Air jets throw rejected caps (plastic, 20 x 12 mm, 2 g) toward the left side of the feeder. We need a surface there that drops them back onto the spinning disc.

Datum is the bowl's axis at rim level: x to the right, y to the rear, z up. It is carried by one hanger, 25 mm square, whose right-hand face lies at x = -380, centred on y = 0. The hanger ends at z = 203 and has M5 threads at z = 215 and 233. The caps arrive between y = -130 and 290. The part must stay within x = -380 to -280, y = -150 to 320 and z = 95 to 250.

A flexible clear skirt continues from its lower edge, clamped under a strip 28 mm wide by four M4 screws at y = -115, 15, 145 and 275. Allow a hand's push of 20 N on the lower edge, in front of the hanger. No paint or rust, please. One per machine.

Caps must never settle here, so I slope the surface at 50 degrees; with friction of 0.3 they would already slide at 17. It covers y = -135 to 300 and runs 120 mm down the slope, ending at x = -303 and z = 103.

One piece of 2 mm stainless 304, laser-cut and folded once, does the whole job, with four studs welded on. A tab 36 mm wide rises from the upper edge and is bent by 40 degrees to stand upright against the hanger. Two holes of 5.5 in it match the threads.

The tab is the weak section. In its worst direction the push of 20 N has a lever of 126 mm about the hanger's lower end, and the part with its skirt weighs about 10 N at 50 mm: together 3,020 N mm on a modulus of 24 mm³, or 126 MPa. That is safe in 304, which yields at about 200. Four stainless M4 x 10 studs, welded on the underside 14 mm above the lower edge, stand in the middle of the skirt's strip.

The studs clamp skirt and strip from below, so that the slope stays smooth. On top, the skirt (1.5 mm) and its strip (2 mm) would make a ledge 3.5 mm high, and a cap lying flat against it, with its centre 10 mm behind the ledge's edge and 2.5 mm above it, would tip over only on a slope of more than 76 degrees. So studs and lock nuts take the place of the brief's screws: past skirt, strip and a nut 5 mm high, 1.5 mm of each stud is left.

I ask the skirt's designer to put the skirt under the slope, with the strip below it, and to make the skirt's four holes 6.5 wide. They then clear the collar that welding leaves at each stud's foot, about 5.5 wide and at most 1.4 high, and the skirt lies flat. The strip's holes stay at 4.5.

The part in CadQuery (millimetres):

```python
"""Return ramp. Drawn with x down its slope; a tab stands up against the hanger.

The origin lies at x = -380, y = 0 and z = 195 from the brief's datum.
RAMP_Z and HANGER_SCREW_ZS are heights above the floor, where the rim is at 1405.
"""

import math
import cadquery as cq

CHUTE_T = 2
RAMP_Z = 1600
RAMP_SLOPE = 50
RAMP_YS = (-135, 300)
SKIRT_YS = (-115, 15, 145, 275)
HANGER_SCREW_ZS = (1620, 1638)
CLEAR = {4: 4.5, 5: 5.5, 6: 6.6, 8: 9, 10: 11, 12: 13.5, 16: 17.5, 20: 22}


def sin(a):
    return math.sin(math.radians(a))


def cos(a):
    return math.cos(math.radians(a))


def tan(a):
    return math.tan(math.radians(a))


RAMP_W = 120
SKIRT_STUD_AT = 106
SKIRT_STUD_D = 4
SKIRT_STUD_L = 10

up = cq.Vector(cos(90 + RAMP_SLOPE), 0, sin(90 + RAMP_SLOPE))
across = cq.Vector(cos(RAMP_SLOPE), 0, sin(RAMP_SLOPE))
corner = CHUTE_T * tan(45 - RAMP_SLOPE / 2)  # x of the bend's inner corner
tab = HANGER_SCREW_ZS[1] + 10 - RAMP_Z + corner / 2
tip = up * tab
inner_tip = tip + across * CHUTE_T

plate = (
    cq.Workplane("XY")
    .moveTo(RAMP_W / 2 + 3, sum(RAMP_YS) / 2)
    .rect(RAMP_W - 6, RAMP_YS[1] - RAMP_YS[0])
    .extrude(CHUTE_T)
    .edges("|Z")
    .fillet(3)
)

# The tab, bent up from the plate with an inside radius of CHUTE_T
hanger_tab = (
    cq.Workplane("XZ")
    .polyline([
        (10, 0),
        (0, 0),
        (tip.x, tip.z),
        (inner_tip.x, inner_tip.z),
        (corner, CHUTE_T),
        (10, CHUTE_T),
    ])
    .close()
    .extrude(18, both=True)
    .edges(cq.selectors.NearestToPointSelector((0, 0, 0)))
    .fillet(2 * CHUTE_T)
    .edges(cq.selectors.NearestToPointSelector((corner, 0, CHUTE_T)))
    .fillet(CHUTE_T)
)

hanger_holes = (
    cq.Workplane(cq.Plane(origin=(0, 0, 0), xDir=up, normal=across))
    .pushPoints([(z - RAMP_Z, 0) for z in HANGER_SCREW_ZS])
    .circle(CLEAR[5] / 2)
    .extrude(CHUTE_T)
)

# M4 studs, welded on the underside to keep the slope smooth; their weld collars aren't drawn
skirt_studs = (
    cq.Workplane("XY")
    .pushPoints([(SKIRT_STUD_AT, y) for y in SKIRT_YS])
    .circle(SKIRT_STUD_D / 2)
    .extrude(-SKIRT_STUD_L)
)

result = plate.union(hanger_tab).cut(hanger_holes).union(skirt_studs)
```
